- Stiffens a switch's hand lever and passes its torque to the shaft. 30,000 a year.
- Datum, in mm: shaft axis; z outward from the face of the shaft's 19 mm boss.
- Shaft: an 11 mm square tenon, corner radius 1.5, stands on the boss to z 3.6. An 18 mm washer and a screw clamp this part against the boss. The washer must not land on the tenon.
- Lever body: glass-filled nylon, moulded round this part, with at least 1.5 of cover except at the clamped joint and where pins hold this part in the mould. Its hub is 31 in diameter. Its middle plane lies at z 2 in the hub, and from 13.5 off the axis leans outward by 11°. The shank is 19 wide and 10 thick for 63, then the grip widens until 145 beyond that knee.
- Worst load: 180 N in the turning direction, 141 from the axis.
- The tenon joint must not work loose in 7,000 operations.

All the hand's torque, 180 N × 141 mm = 25 N·m, has to enter an 11 mm square. Nylon would give way there, so a steel strip runs from the square into the grip.

- **Section:** 14 × 4 mm, with its width in the turning direction. Where the strip leaves the eye, the moment is 180 N × 131 mm = 23.6 N·m. On 131 mm³ that is about 180 MPa. The width leaves 2.5 mm of nylon on each edge of the shank.
- **Eye:** 25 mm across, with an 11.1 mm square hole that gives 0.1 mm of play on the tenon. At 4 mm thick it stands 0.4 mm above the tenon, so the washer clamps it firmly.
- **Material:** C45, stamped, then hardened and tempered. Each flank of the tenon presses with about 1.7 kN (25 N·m ÷ 4 ÷ 3.7 mm), mostly near the corners; the hardness guards the square against widening there.
- **Crank:** 11°, so the strip stays in the middle of the nylon.
- **Length:** 105 mm past the knee, well into the grip.

The model, in FreeCAD:

```python
"""Lever core.

The origin is at the knee, in the middle of the strip's thickness; X runs out along the arm and Z points outward, square to it.
HUB is the place on the shaft axis 2 mm outward from the boss's face, with its Z along that axis.
"""

import math

import FreeCAD as App
import Part
from FreeCAD import Vector

SQUARE_R = 1.5
KNEE, LEAN = 13.5, 11
CORE_L = 105
CORE_T, CORE_W, CORE_R, CORE_EYE, CORE_HOLE = 4, 14, 8, 25, 11.1
ARM = App.Placement(Vector(KNEE, 0, 0), App.Rotation(Vector(0, 1, 0), -LEAN))  # the lever's arm, seen from its hub
HUB = ARM.inverse()


def bent(middle, thickness, radius):
    """The section of a bent strip, from its middle line and inside radius."""
    start, knee, end = middle
    to_start = (start - knee).normalize()
    to_end = (end - knee).normalize()
    inward = (to_start + to_end).normalize()
    half = to_start.getAngle(to_end) / 2
    middle_r = radius + thickness / 2
    centre = knee + inward * (middle_r / math.sin(half))
    tangent = middle_r / math.tan(half)
    up_start = (centre - knee - to_start * tangent).normalize()
    up_end = (centre - knee - to_end * tangent).normalize()

    inner = [centre - d * radius for d in (up_start, inward, up_end)]
    outer = [centre - d * (radius + thickness) for d in (up_start, inward, up_end)]
    start_in = start + up_start * (thickness / 2)
    start_out = start - up_start * (thickness / 2)
    end_in = end + up_end * (thickness / 2)
    end_out = end - up_end * (thickness / 2)
    edges = [
        Part.LineSegment(start_out, outer[0]).toShape(),
        Part.Arc(*outer).toShape(),
        Part.LineSegment(outer[2], end_out).toShape(),
        Part.LineSegment(end_out, end_in).toShape(),
        Part.LineSegment(end_in, inner[2]).toShape(),
        Part.Arc(inner[2], inner[1], inner[0]).toShape(),
        Part.LineSegment(inner[0], start_in).toShape(),
        Part.LineSegment(start_in, start_out).toShape(),
    ]
    return Part.Face(Part.Wire(edges))


section = bent([HUB.Base, Vector(0, 0, 0), Vector(CORE_L, 0, 0)], CORE_T, CORE_R)
core = section.translated(Vector(0, -CORE_W / 2, 0)).extrude(Vector(0, CORE_W, 0))
tip = [e for e in core.Edges
       if e.BoundBox.XMin > CORE_L - 0.01 and e.BoundBox.ZLength > CORE_T / 2]
core = core.makeFillet(CORE_T / 2, tip)

eye = Part.makeCylinder(CORE_EYE / 2, CORE_T, Vector(0, 0, -CORE_T / 2))
core = core.fuse(eye.transformed(HUB.toMatrix())).removeSplitter()

hole = Part.makeBox(CORE_HOLE, CORE_HOLE, 2 * CORE_T,
                    Vector(-CORE_HOLE / 2, -CORE_HOLE / 2, -CORE_T))
hole = hole.makeFillet(SQUARE_R, [e for e in hole.Edges if e.BoundBox.ZLength > CORE_T])
core = core.cut(hole.transformed(HUB.toMatrix())).removeSplitter()

result = core
Part.show(result)
```
